One piece must close a small winch and carry its batteries. Millimetres from the case axis, Y up, Z from the back.

- Shell: bore radius 38.4, flat Y=36.8, seam Z=23; posts at radius 34, 37°/143°/250°, tops Z=20.5, for 2 mm screws.
- Axles: 2 mm, at (−13,−10), (−13,12.5), ends Z=19.6; gear hubs end at Z=17.1.
- Eyelet: 7.2 flange round X=0, Z=9.3, inner face Y=−36.7; to be trapped.
- Motor: top Z=17.2, pressed by foam 18×11×4 at (6,20.5).
- Cells: two AA, 14.3×50.3, along X, opposed, at Y=±7.8, Z=29.65. Ribs in the cover, at X=±15, end at Z=37.2, 0.4 in front of them.
- Contacts, 0.4×12.4 high with 2.6 tabs below: two 11.6 wide at X=28.5, Y=±7.8; one 27.2 wide at X=−28.5. A 0.8 dimple on them faces each cell end; at the minus ends a spring, 5.1 long as fitted, stands round it.
- Cover latch: tongue 8.4 wide and 1.1 thick, outer face at X=40, from the seam back to Z=8.5, bending inward at the seam, 7° at most.

A reversed cell mustn't connect. Cells survive 1 m parcel drops and come out by finger. Line pull 8 N; dust outside. 60,000 yearly.

I mould the deck in ABS with a straight pull, since every feature can face front or back. The plate is 1.5 mm thick and lies on the posts. Its rim rises to Z = 24, 1 mm past the seam, as a dust lip.

On the front, a bay 57 mm long holds the cells. Its sides are open in the middle for fingers, and a barbed clip beside each cell holds it while the cover is open. The clip yields at some 2 N; in a drop, a 23 g cell at 100 g pushes with about 23 N, which the cover's ribs take. A divider between the cells backs them against the clips. Openings under the clips let the mould form the barbs. The upper one runs on through the 0.6 mm seat of the motor's foam, to Z = 19.9: a whole seat would cover 0.8 mm of it, from Y = 15 to 15.8, and a straight pull couldn't form that barb. The foam bridges the notch. Lips in front of the contact slots admit a cell's nub but stop its flat end, so a reversed cell stays dead.

On the back, two bosses take the axle ends and stop 0.2 mm short of the gears' hubs. A fork with a 5.2 mm gap stands about 0.2 mm behind the eyelet's flange and lets the line through. A raised seat squeezes the motor's foam by about a third. Two gussets behind the latch tongue stop it before it is overbent.

The part in CadQuery (millimetres):

```python
"""Deck."""

from math import cos, radians, sin, sqrt, tan
import cadquery as cq

draft, rib_draft, boss_draft = 1, 0.5, 0.7
lead_in = 0.3
slip_play = 0.1
root_r = 0.4  # at the foot of ribs and bosses
case_r = 40
seam_z = 23
wall = 1.6
flat_y = 38.4
tongue_w = 8.4
notch_w = tongue_w + 0.7
latch_stop_x, latch_stop_z, latch_stop_l, latch_stop_root_l = 37.55, 11, 2, 8
worm_module = 0.5
worm_pitch_d = 6
wheel_teeth = 20
mesh_at = 6.5
gear_module = 0.75
pinion_teeth = 12
gear_teeth = 48
drum_x, drum_y = -13, -10
idler_y = drum_y + gear_module * (pinion_teeth + gear_teeth) / 2
motor_y = idler_y + (worm_module * wheel_teeth + worm_pitch_d) / 2
hub_top_z = 17.1
end_play = 0.2
axle_d, axle_l, axle_z = 2, 18, wall  # ISO 2338, trapped between shell and deck
axles = [(drum_x, drum_y), (drum_x, idler_y)]
spool_w = 8
spool_z = 5.3
line_z = spool_z + spool_w / 2
eyelet_flange_d = 7.2
eyelet_flange_t = 1.2
eyelet_y = -37.9
fork_w, fork_gap = 9, 5.2
can_l = 25
motor_x = drum_x + mesh_at  # front face of the can
seat_play = 0.1
rib_t = 1.2
pad_l = 18
pad_w = 11
pad_r = 1
pad_seat = 0.6
deck_z, deck_t, deck_gap, deck_rim_t, lip_h = 20.5, 1.5, 0.2, 1.2, 1
floor_z = deck_z + deck_t
screw_hole_d = 2.2
boss_d = 4.6
post_r = 34
post_angles = (37, 143, 250)
posts = [(post_r * cos(radians(a)), post_r * sin(radians(a))) for a in post_angles]
cell_d = 14.3
cell_pitch = 15.6
cell_z = floor_z + 0.5 + cell_d / 2
cell_ys = (cell_pitch / 2, -cell_pitch / 2)
bay_l, bay_wall, bay_h, bay_gap, cradle_x = 57, 1.3, 12.5, 24, 15
clip_w, clip_barb, clip_z = 6, 1.4, cell_z + 3.2
divider_t = 1.15
divider_h = 10.5
contact_w = 11.6
contact_slot = 0.8
tab_w = 2.6


def level(z):
    return cq.Workplane("XY", origin=(0, 0, z))


def slope(angle):
    return tan(radians(angle))


def case_outline(z, inset=0):
    """The round outline of the case, with its flat at the top."""
    r, y = case_r - inset, flat_y - inset
    x = sqrt(r**2 - y**2)
    return level(z).moveTo(-x, y).threePointArc((0, -r), (x, y)).close()


def clip_windows():
    """The openings in the deck under the cell clips, which run from the face of the motor pad's seat up to their barbs."""
    y = cell_pitch - clip_barb / 2
    return (
        level(deck_z - pad_seat)
        .pushPoints([(0, y), (0, -y)])
        .rect(clip_w + 0.6, clip_barb + 0.4)
        .extrude(clip_z - deck_z + pad_seat, taper=rib_draft)
    )


deck = (
    case_outline(deck_z, wall + deck_gap)
    .extrude(seam_z + lip_h - deck_z, taper=draft)
    .faces(">Z")
    .edges()
    .chamfer(lip_h / 2)
)
deck = deck.cut(
    case_outline(seam_z + lip_h, wall + deck_gap + deck_rim_t).extrude(floor_z - seam_z - lip_h)
)
# Room for the latch's tongue, which bends inward as it passes
deck = deck.cut(
    level(seam_z + lip_h)
    .moveTo(case_r, 0)
    .rect(7.4, notch_w)
    .extrude(deck_z - seam_z - lip_h, taper=draft)
)

# Two gussets behind the tongue, so that a hard press can't overbend it
lean = (deck_z - latch_stop_z) * slope(boss_draft)
for side in (-1, 1):
    gusset = (
        level(latch_stop_z)
        .moveTo(latch_stop_x - latch_stop_l / 2, side * tongue_w / 4)
        .rect(latch_stop_l, rib_t)
        .workplane(offset=deck_z - latch_stop_z)
        .moveTo(latch_stop_x + lean - latch_stop_root_l / 2, side * tongue_w / 4)
        .rect(latch_stop_root_l, rib_t + 2 * lean)
        .loft(ruled=True)
    )
    deck = deck.union(gusset)

# Cell bay, with its sides open for the fingers; its end walls keep a reversed cell off the plus contact
slot_x = bay_l / 2 - contact_slot
bay_outline = (
    cq.Sketch()
    .rect(bay_l + 2 * bay_wall, 2 * (cell_pitch + bay_wall))
    .vertices()
    .fillet(1.5)
)
deck = deck.union(level(floor_z).placeSketch(bay_outline).extrude(bay_h, taper=rib_draft))
deck = deck.edges(
    cq.selectors.BoxSelector(
        (-bay_l / 2 - 3, -cell_pitch - 3, floor_z - 0.1),
        (bay_l / 2 + 3, cell_pitch + 3, floor_z + 0.1),
        boundingbox=True,
    )
).fillet(root_r)

bay_top = floor_z + bay_h
pocket = (
    level(bay_top)
    .rect(2 * (slot_x - 1.1), 2 * cell_pitch + 0.2)
    .extrude(-bay_h, taper=rib_draft)
)
pocket = pocket.union(
    level(bay_top)
    .pushPoints([(0, y) for y in cell_ys])
    .rect(bay_l + 0.2, contact_w - 2)
    .extrude(-bay_h, taper=rib_draft)
)
pocket = pocket.union(
    level(bay_top)
    .rarray(bay_l - contact_slot + 0.2, cell_pitch, 2, 2)
    .rect(contact_slot, contact_w + 0.6)
    .extrude(-bay_h, taper=rib_draft)
)
pocket = pocket.union(
    level(bay_top)
    .moveTo(-bay_l / 2 - 0.1 + (3 + contact_slot) / 2, 0)
    .rect(3 + contact_slot, cell_pitch)
    .extrude(-bay_h, taper=rib_draft)
)
deck = deck.cut(pocket)

gap_top = (bay_gap + bay_h) / 2
gap_foot = gap_top - bay_h * slope(116 - 90)
deck = deck.cut(
    cq.Workplane("XZ")
    .polyline([(-gap_foot, floor_z), (gap_foot, floor_z), (gap_top, bay_top), (-gap_top, bay_top)])
    .close()
    .extrude(cell_pitch + 2 * bay_wall, both=True)
)

# A clip beside each cell
clip = (
    cq.Workplane("YZ")
    .polyline(
        [
            (cell_pitch - clip_barb, floor_z),
            (cell_pitch + bay_wall + 0.2, floor_z),
            (cell_pitch + bay_wall, clip_z + 2.4),
            (cell_pitch + 0.3, clip_z + 2.4),
            (cell_pitch - clip_barb + 0.1, clip_z + 0.5),
        ]
    )
    .close()
    .extrude(clip_w, both=True)
    .intersect(level(floor_z).rect(clip_w, 3 * cell_pitch).extrude(2 * bay_h, taper=rib_draft))
)
deck = deck.union(clip).union(clip.mirror("XZ"))

# Seat of the motor pad; the clips' openings are cut after it, as it overlaps the upper one
pad = cq.Sketch().rect(pad_l, pad_w).vertices().fillet(pad_r)
deck = deck.union(
    cq.Workplane("XY", origin=(motor_x + can_l / 2, motor_y, deck_z))
    .placeSketch(pad)
    .extrude(-pad_seat)
)
deck = deck.cut(clip_windows())

# Cradles under the cells
deck = deck.union(
    level(floor_z)
    .pushPoints([(-cradle_x, 0), (cradle_x, 0)])
    .rect(1.1, 2 * cell_pitch + 1)
    .extrude(4, taper=draft)
)
deck = deck.cut(
    cq.Workplane("YZ")
    .pushPoints([(y, cell_z + 0.15) for y in cell_ys])
    .circle(cell_d / 2 + 0.15)
    .extrude(cradle_x + 1.5, both=True)
)

# Divider, which backs each cell against its clip
deck = deck.union(
    level(floor_z).rect(2 * cradle_x + 4, divider_t).extrude(divider_h, taper=rib_draft)
)

# Upper bearings of the axles
hub_z = hub_top_z + end_play
bore_r = (axle_d + slip_play) / 2
bore_top = axle_z + axle_l + 2 * end_play
hub = (
    cq.Workplane("XZ")
    .polyline(
        [
            (0, bore_top),
            (bore_r, bore_top),
            (bore_r, hub_z + 0.45),
            (axle_d / 2 + 0.5, hub_z),
            (boss_d / 2, hub_z),
            (boss_d / 2 + 0.1, deck_z),
            (0, deck_z),
        ]
    )
    .close()
    .revolve(360, (0, 0, 0), (0, 1, 0))
)
for x, y in axles:
    deck = deck.union(hub.translate((x, y, 0)))

# Fork that traps the eyelet
deck = deck.union(
    level(deck_z)
    .moveTo(0, eyelet_y + eyelet_flange_t + seat_play + 1.4 / 2)
    .rect(fork_w, 1.4)
    .extrude(line_z - eyelet_flange_d / 2 - deck_z, taper=rib_draft)
)
deck = deck.faces("<Z").edges("<Y").chamfer(0.5)
deck = deck.cut(
    cq.Workplane("XZ", origin=(0, eyelet_y, line_z))
    .moveTo(-fork_gap / 2, 0)
    .threePointArc((0, fork_gap / 2), (fork_gap / 2, 0))
    .lineTo(fork_gap / 2 + lead_in, -eyelet_flange_d)
    .lineTo(-fork_gap / 2 - lead_in, -eyelet_flange_d)
    .close()
    .extrude(-4)
)

# Screw holes, and slots for the contacts' tabs
deck = deck.cut(level(deck_z).pushPoints(posts).circle(screw_hole_d / 2).extrude(deck_t))
deck = deck.cut(
    level(deck_z)
    .pushPoints([(bay_l / 2 - 0.5, y) for y in cell_ys] + [(0.5 - bay_l / 2, 0)])
    .rect(1, tab_w + 0.6)
    .extrude(deck_t)
)

result = deck
```
